The satellite receiver also holds the drone's compass, so it sits in the rear fuselage, away from the power cables. It needs something to sit on.

Space: between two bulkheads with faces at x = -416 and x = -222. Two 10 mm carbon tubes run between them at y = ±22, with their tops at z = 267. The fuselage is 134 wide inside at the narrower, rear end.

The receiver is a 60 mm disc, 16 high and 50 g, centred at x = -372, y = 0, with its base at z = 270. It is stuck down. Loads reach 3 g. Nothing near it may disturb the compass. We build 120 a year.

At 3 g the receiver weighs 1.5 N, so strength decides nothing here. What counts is a flat, non-magnetic seat at the right height.

The tubes' tops are at 267 and the receiver's base at 270, so a 3 mm plate laid on the tubes fits exactly. I use phenolic laminate, which leaves the compass alone, and cut it on a router with dust extraction. A laser would char the edges that are to be bonded, and give off phenol and formaldehyde.

The plate is 194 mm long, so both ends meet the bulkheads and can be bonded there. Its width of 64 mm gives the disc a 2 mm margin each side and covers both tubes.

Ahead of the receiver the plate only bridges to the front bulkhead. I cut a 96 × 30 mm window there with 10 mm corners. Its edges, at y = ±15, stay inside the tubes, whose inner sides are at 17, so both side strips remain supported along their whole length.

The part in build123d (millimetres):

```python
"""Receiver shelf."""

from build123d import *

FRAME = 4  # plywood bulkheads
PLATE = 3
GEAR_X = (172, 216)
GEAR_LAP = 8
BULKHEAD_X = {"nose": 327, "front gear": GEAR_X[1] + GEAR_LAP, "rear gear": GEAR_X[0] - GEAR_LAP - FRAME, "front": 66, "rear": -222, "boom": -420, "tail": -600}  # rear faces
LONGERON_D = 10
LONGERON_Z = 262
RECEIVER_D = 60
RECEIVER_X = -372
CUT = Mode.SUBTRACT


def span(size, middle=0):
    return middle - size / 2, middle + size / 2


def middle(limits):
    return (limits[0] + limits[1]) / 2


def window(x, y, r):
    """A rounded opening in a sketch."""
    with Locations((middle(x), middle(y))):
        RectangleRounded(x[1] - x[0], y[1] - y[0], r, mode=CUT)


x = (BULKHEAD_X["boom"] + FRAME, BULKHEAD_X["rear"])
with BuildPart() as shelf:
    with BuildSketch(Plane.XY.offset(LONGERON_Z + LONGERON_D / 2)):
        with Locations((middle(x), 0)):
            Rectangle(x[1] - x[0], RECEIVER_D + 4)
        window((RECEIVER_X + RECEIVER_D / 2 + 10, x[1] - 14), span(30), 10)
    extrude(amount=PLATE)

result = shelf.part
```
